An energy chain hangs in a loop beside a lifting ram, and must not swing when the carriage brakes at up to 10.5 m/s². Design the guide that travels with the ram and encloses the loop. The chain is 46 wide and 26 high with a bend radius of 55, so the loop is 136 across. The guide is fixed to the ram's flat steel side, with its upper end 1,905 above the ram's lower face. The loop's lowest point moves between 163 and 913 below that end. A fixed post stands 180 from the ram's side. Fore and aft there is room from 30 in front of the ram's front face to 81 behind it. Flared lips will be welded to the upper end. Keep it light, as the lift carries it. Cutting dust falls into it. 80 a year.

A closed section holds the loop on all four sides, and rectangular tube is that section ready-made. A channel folded with a 160 back would need a cover as well. One that the ram's side closes would be 160 deep and only 60 wide, and its first leg would strike the press brake's punch at the second bend.

I choose 160 x 60 tube with a 2 mm wall in S235. Inside it is 156 x 56, which gives the loop 20 mm of room across and the chain 10 mm in its width. Outside it stays 20 mm from the post. The chain's side load is small, so the thin wall is enough and keeps the trough to about 6.7 kg.

The tube is sawn square to 1,000 mm and ends 905 mm above the ram's lower face, 87 mm below the loop's lowest point. Run on to 45 mm above that face, it would be 1,860 mm long: the further 860 mm would never hold the chain, and the lift would carry nearly 6 kg more for nothing. Both ends stay open, so dust falls out at the bottom. It is welded to the ram along its narrow side and painted with it.

The model, in OpenSCAD:

```openscad
// Chain trough.

$fn = 96;

trough = [160, 60];
trough_wall = 2;
trough_l = 1000;  // from the upper end to 87 below the loop's lowest point

eps = 0.01;

module rounded_rectangle(w, h, radius) {
    offset(r = radius)
        square([w - 2 * radius, h - 2 * radius], center = true);
}

// A rectangular hollow section, centred on the XY plane.
module tube(w, h, wall, radius, length) {
    linear_extrude(height = length, center = true)
        difference() {
            rounded_rectangle(w, h, radius);
            rounded_rectangle(w - 2 * wall, h - 2 * wall, radius - wall);
        }
}

module chain_trough() {
    tube(trough[0], trough[1], trough_wall, 2 * trough_wall, trough_l);
}

chain_trough();
```
